Small air cylinders lift the lids of our tool tables, and each end of a cylinder hangs on a pin that sticks out from one side of a plate. That pin is your job.

From the plate's far face, z = 0: the plate is 15 mm thick with a 10 mm hole, in steel at the lower end and aluminium at the upper. The cylinder's eye has a 12 mm bore and fills z = 16 to 32. It must swing freely through about 70° and not wander off. Past the eye, keep within z = 45.

The cylinder pushes with up to 483 N. Chips and oil mist settle on everything, and nobody will repaint or grease it. There are eight in a machine, so 80 a year.

The pin is held at one end only, so it is stepped. A 10.03 mm end presses 15 mm deep into the plate with 0.03 mm of interference. An 11.95 mm journal, 18 mm long, carries the 16 mm eye with 1 mm free on each side. An 18 mm head, 4 mm thick, keeps the eye on and ends at z = 37. The step between the first two diameters lands on the plate and sets the depth, so no clip or thread is needed.

The weakest section is the 10 mm end at the plate's face. The push acts at the eye's middle, 9 mm away: 483 N x 9 mm / 99 mm³ = 44 MPa, which is light for stainless steel.

Stainless 303 needs no coating that a swinging eye would wear off, and it turns freely. At 80 a year the pins come off bar in one clamping.

The part in CadQuery (millimetres):

```python
"""Cylinder pin."""

import cadquery as cq

LEAD_IN = 0.6
CYLINDER_PIN = [(10.03, 15), (11.95, 33), (18, 37)]  # (diameter, end)

(tip, tip_end), (seat, seat_end), (head, head_end) = CYLINDER_PIN

# a lead-in on each outer corner whose two edges are longer than 1.5 mm
result = (
    cq.Workplane("XY")
    .circle(tip / 2)
    .extrude(tip_end)
    .faces("<Z")
    .edges()
    .chamfer(LEAD_IN)
    .faces(">Z")
    .workplane()
    .circle(seat / 2)
    .extrude(seat_end - tip_end)
    .faces(">Z")
    .workplane()
    .circle(head / 2)
    .extrude(head_end - seat_end)
    .edges(cq.selectors.RadiusNthSelector(-1))
    .chamfer(LEAD_IN)
)
```
